To cool a chromatograph's oven, room air has to be led behind the oven's inner wall to the eye of its fan. Measure from the fan's axis and the wall's rear face. The eye is a 96 mm hole on the axis, and an 8 mm shaft runs through it to the rear. Air arrives 124 mm below the axis through a rectangular sleeve, 80 x 30 mm outside and 78 x 28 mm inside, which ends on this part's rear face. The outer casing is 29.5 mm behind the wall; the wall moves 2 mm towards it when hot, and some insulation must fit between. Fibre blanket is packed tightly round the part. Wall and part reach 450 °C. We make 400 ovens a year.

At 450 °C against a stainless wall the duct is stainless too, so both expand alike and can be welded together. It is a shallow tray of 1 mm sheet, laser-cut and folded, which needs no tool of its own.

The tray is 100 mm wide, just enough to cover the 96 mm eye between its sides. It runs from 52 mm above the axis to 146 mm below, past eye and inlet. Its depth of 20 mm leaves 9.5 mm to the casing cold and 7.5 mm hot for insulation. Inside, 98 x 19 mm gives 1,860 mm² of passage, somewhat less than the sleeve's 2,180 mm².

Two openings are cut in its back: 78 x 28 mm for the air, so that the sleeve has an edge to be welded to, and 12 mm round the shaft, which leaves 2 mm a side. All four edges are folded forward to the wall. Flanges no longer than their bends leave a slot 2.8 mm wide at each corner, and the packed blanket does not close it: it is porous, and the fan would suck loose fibres through it into the oven's air, which is blown out into the room. So all four flanges run 2 mm further at each end, beyond their bends, and meet edge to edge. The four corners are welded shut from the wall to the back, with filler in the small notch that is left between the bends.

CAD program (CadQuery, mm):

```python
"""Inlet duct. A tray, welded to the back of the liner, the oven's inner wall, over the fan's eye.
x runs to the right, y to the rear and z up. The fan's axis lies at x = 247, z = 228, and the wall's rear face at y = 290.5."""

import cadquery as cq

SKIN = 1.5

WALL_Y = 30  # front face of the oven cabinet's front wall
OVEN_MID = 247
LINER_Y = (WALL_Y + SKIN, 289)
FAN_Z = 228
INLET = (80, 30)
INLET_Z = 104
INLET_DUCT = (100, 20)
INLET_DUCT_Z = (82, 280)
LINER_BACK = LINER_Y[1] + SKIN

width, depth = INLET_DUCT
back = LINER_BACK + depth
height = INLET_DUCT_Z[1] - INLET_DUCT_Z[0]
mid_z = sum(INLET_DUCT_Z) / 2


def block(x, y, z):
    """A block standing on the liner's rear face, centred on the duct."""
    return cq.Workplane("XY", origin=(OVEN_MID, LINER_BACK, mid_z)).box(x, y, z, centered=(True, False, True))


def rear(y, z=mid_z):
    """A sketch plane across y, facing the front."""
    return cq.Workplane("XZ", origin=(OVEN_MID, y, z))


# 1 mm sheet with an inner bend radius of 1; the flanges stop short of the corners
sides = (
    block(width, depth, height - 6).edges("|Z and >Y").fillet(2)
    .cut(block(width - 2, depth - 1, height - 6).edges("|Z and >Y").fillet(1))
)
ends = (
    block(width - 6, depth, height).edges("|X and >Y").fillet(2)
    .cut(block(width - 6, depth - 1, height - 2).edges("|X and >Y").fillet(1))
)
panel = rear(back).rect(width - 4, height - 4).extrude(1)

# Beyond their bends the flanges run on until they meet. The corners are welded shut, and drawn with their welds.
rim = block(width, depth - 2, height).cut(block(width - 2, depth - 2, height - 2))

# filler in the notches between the bends
filler = rear(back - 0.6).rarray(width - 3.6, height - 3.6, 2, 2).rect(2.4, 2.4).extrude(1.9)

# openings for the inlet, cut to its sleeve's inside, and on the fan's axis
inlet = rear(back, INLET_Z).rect(INLET[0] - 2, INLET[1] - 2).extrude(1).edges("|Y").fillet(2)
fan_hole = rear(back, FAN_Z).circle(12 / 2).extrude(1)

result = panel.union(sides).union(ends).union(rim).union(filler).cut(inlet).cut(fan_hole)
```
